A pneumatic cross slide has a fixed table along which a body travels. This part closes one end of the table and is the wall that the body stops against. Datum: the table's underside and its middle line.
- The table's end face is 38 mm wide and 18 mm high, with M3 threads at ±9 mm, 14 mm up, and at ±15 mm, 4 mm up.
- An M8 stop screw strikes the inner side at +27.5 mm, 20 mm up. A damper button strikes at −27.5 mm, same height.
- Stop force up to 161 N at 8 bar, damper force about 220 N, both away from the table.
- The outer side carries a standard accessory pattern: M4 at ±24 mm, 8 and 32 mm up, with 7 mm sleeve seats 1.6 mm deep; M3 at ±15 mm, 20 mm up, with 5 mm seats of the same depth; a 3 mm dowel hole in the centre, 20 mm up.
- Screw heads may not stand proud of the outer side.
- Dry hall; 50 a year.

The stop and damper strike outside the table's 38 mm end face, so this has to be a stiff plate and not just a lid. I mill it from 6061 aluminium, 60 mm wide, 40 mm high and 10 mm thick, and anodise it.

Both forces push the plate off the table, so only its four screws hold it. The damper acts 18.5 mm beyond the nearer upper screw: 220 N × 18.5 mm = 4.1 Nm. Over a section 40 mm high and 10 mm thick that is about 6 MPa, and the overhang bends by about 0.002 mm, so neither strength nor stiffness is a concern. That upper screw also takes the most pull. The middle of the four screws lies 9 mm up, so the damper acts 11 mm above it and 27.5 mm beside it: 220/4 + 220 × 11 × 5/100 + 220 × 27.5 × 9/612 = 265 N, where 100 and 612 mm² are the sums of the screws' squared distances from that middle, upward and sideways. If the stop's 161 N comes on top, it is about 330 N. An M3 screw tightened to 1.2 Nm clamps with about 2 kN, so the plate stays tight on the table. The stop screw's rim overhangs the plate's edge slightly, but its centre lands 2.5 mm inside.

Four M3 screws hold the plate, with heads in counterbores 3.2 mm deep so that an accessory sits flat. The accessory threads go right through, which gives them the full thickness behind their seats. Only the dowel hole is blind, 5 mm deep. Corners are rounded by 1 mm. Everything but the outline is worked from the outer side.

The model, in OpenSCAD:

```openscad
// Slide end plate.

$fn = 96;
eps = 0.01;

LEAD_IN = 0.4;
DRILL_POINT = 140;
CLEARANCE = 3.4;  // M3
COUNTERBORE = 6;  // M3
GRID = 48;
TABLE_W = 60;
END_H = 40;
END_T = 10;
END_SCREWS = [[-9, 14], [9, 14], [-15, 4], [15, 4]];

function both(size) = [-size, size];

function point_length(d) = d / 2 / tan(DRILL_POINT / 2);

// Every hole has its mouth at z = 0 and goes down.
module through(d) {
    translate([0, 0, -END_T - eps])
        cylinder(h = END_T + 2 * eps, d = d);
}

module sunk(d, depth) {
    translate([0, 0, -depth])
        cylinder(h = depth + eps, d = d);
}

// A bore with a lead-in chamfer at its mouth
module seat(d, depth) {
    r = d / 2;
    rotate_extrude()
        polygon([
            [0, -depth],
            [r, -depth],
            [r, -LEAD_IN],
            [r + LEAD_IN + eps, eps],
            [0, eps]
        ]);
}

module reamed(d, depth) {
    core = d - 0.2;
    core_depth = depth + 1;
    seat(d, depth);
    rotate_extrude()
        polygon([
            [0, -core_depth - point_length(core)],
            [core / 2, -core_depth],
            [core / 2, -depth / 2],
            [0, -depth / 2]
        ]);
}

module counterbored(depth) {
    sunk(COUNTERBORE, depth);
    through(CLEARANCE);
}

module seated_thread(seat_d, seat_depth, d) {
    seat(seat_d, seat_depth);
    through(d);
}

module end_plate_holes() {
    // screws
    for (p = END_SCREWS)
        translate(p) counterbored(3.2);

    // outer flange threads
    for (x = both(GRID / 2), z = [8, 32])
        translate([x, z]) seated_thread(7, 1.6, 4);

    // inner flange threads
    for (x = both(15))
        translate([x, END_H / 2]) seated_thread(5, 1.6, 3);

    // flange dowel
    translate([0, END_H / 2]) reamed(3, 5);
}

module end_plate_outline() {
    offset(r = 1) offset(delta = -1)
        translate([-TABLE_W / 2, 0])
            square([TABLE_W, END_H]);
}

rotate([90, 0, 0])
    difference() {
        linear_extrude(END_T) end_plate_outline();
        translate([0, 0, END_T]) end_plate_holes();
    }
```
